- Holds a whip antenna upright on a robot's sloping rear panel.
- Datum: the crease at the panel's lower edge. From there the panel rises, leaning 27 degrees forward of vertical.
- Antenna seat: centre 5 mm behind the crease and 35 mm above it. The antenna leans 3 degrees forward.
- Antenna socket: M8 stud, 10 mm long, under a collar 14 mm across flats. A 2 mm coaxial lead leaves the stud's end, with a plug 3.5 mm across already fitted.
- Panel: 2 mm sheet. Measured up the slope, it has a 7 mm hole for the lead at 15 mm, and two holes for M4 × 10 screws from inside at 20 mm, 10.5 mm either side of the middle.
- Rubber bush for the lead: bore 4.5 mm, 7.2 mm outside. It is pushed through the panel's 7 mm hole from inside and reaches 3 mm into the foot.
- Load: a knock of 10 N at the whip's tip, 395 mm up.
- Left and right use the same piece; 50 a year.

The piece turns a steep panel into a nearly level seat, so it is a wedge, milled from 6061 bar. It is 32 mm wide and covers 36 mm of the slope.

The lead decides the inside. Below the M8 thread, a 6.8 mm bore goes on to 20 mm deep. A 7 mm hole from the panel's side meets it. The fitted plug passes both, and the 4.5 mm bore of the bush that sits in the hole's mouth, so the lead runs into the hull without showing.

Two blind M4 threads take the screws from inside the panel. They lie 6 mm clear of the lead's hole on either side. A knock of 10 N at 395 mm makes 4 N m. The foot's edge is 18 mm from the screws, so the pair pulls 4,000 / 18 = 220 N.

The seat reaches 11 mm behind the antenna's axis, beyond the collar's corners. The wedge is symmetrical across its width and fits either side.

CAD program (build123d, mm):

```python
"""Antenna foot. Seen from the left; its origin is the antenna's seat."""

import math
from build123d import *

LEFT, RIGHT = SIDES = (-1, 1)
COARSE = {3: 0.5, 4: 0.7, 5: 0.8, 6: 1, 8: 1.25}
CORE = {3: 2.5, 4: 3.3, 5: 4.2, 6: 5, 8: 6.8}
HULL_END = 283
CREASE_Z = 163
SLOPE = 27
ANTENNA_X = 288
ANTENNA_Z = 198
ANTENNA_LEAN = 3
FOOT_W, FOOT_FROM, FOOT_TO, FOOT_BACK, FOOT_DROP = 32, 2, 38, 11, 22
COAX_AT, COAX_HOLE, FOOT_CORE, FOOT_SCREW_AT, FOOT_SCREW_Y = 15, 7, 20, 20, 10.5
SOCKET_STUD = 10
DOWN = (Align.CENTER, Align.CENTER, Align.MAX)
FLIP = Rot(180, 0, 0)


def polar(r, angle):
    return r * math.cos(math.radians(angle)), r * math.sin(math.radians(angle))


def facing(origin, normal, across=None):
    return Plane(origin=origin, z_dir=normal, x_dir=across).location


def rounded(points, plane=Plane.XY):
    """A closed outline through (x, y), or (x, y, corner radius)."""
    with BuildSketch(plane) as shape:
        Polygon(*[p[:2] for p in points], align=None)
        for p in points:
            if len(p) > 2:
                fillet(shape.vertices().sort_by_distance((p[0], p[1], 0))[0], p[2])
    return shape.sketch


def drill(d, depth):
    Cylinder(d / 2, depth, align=DOWN, mode=Mode.SUBTRACT)


def drill_point(d, depth):
    with Locations((0, 0, -depth)):
        Cone(0, d / 2, 0.3 * d, align=DOWN, mode=Mode.SUBTRACT)


def tap(size, depth):
    """A blind thread, with the drilled run-out under it."""
    drill(size, depth)
    drill(CORE[size], depth + 2 * COARSE[size])


def on_slope(along, y=0):
    """A place on the rear panel's slope, above its crease; z stands out from it, x runs up it."""
    rise, back = polar(1, SLOPE)
    return facing((HULL_END - along * back, y, CREASE_Z + along * rise), (rise, 0, back), (-back, 0, rise))


def foot_outline():
    low, high, top = on_slope(FOOT_FROM).position, on_slope(FOOT_TO).position, Vector(ANTENNA_X, ANTENNA_Z)
    back, down = Vector(*polar(1, ANTENNA_LEAN)), Vector(*polar(1, ANTENNA_LEAN - 90))
    front = top + back * (Vector(high.X, high.Z) - top).dot(back)
    corners = [Vector(low.X, low.Z), top + back * FOOT_BACK + down * FOOT_DROP, top + back * FOOT_BACK, front + back * 3, Vector(high.X, high.Z)]
    return [(p.X - ANTENNA_X, p.Y - ANTENNA_Z) for p in corners]


into = Rot(-90, 0, 0) * Pos(-ANTENNA_X, 0, -ANTENNA_Z)
with BuildPart() as foot:
    extrude(rounded(foot_outline()), amount=FOOT_W / 2, both=True)
    with Locations(Rot(-90, 0, 0) * Rot(0, -ANTENNA_LEAN, 0)):
        drill(8, SOCKET_STUD + 1)
        drill(CORE[8], FOOT_CORE)
        drill_point(CORE[8], FOOT_CORE)
    with Locations(into * on_slope(COAX_AT) * FLIP):  # the coax turns into the hull
        drill(COAX_HOLE, 16)
    with Locations(*[into * on_slope(FOOT_SCREW_AT, e * FOOT_SCREW_Y) * FLIP for e in SIDES]):
        tap(4, 9.5)

result = foot.part
```
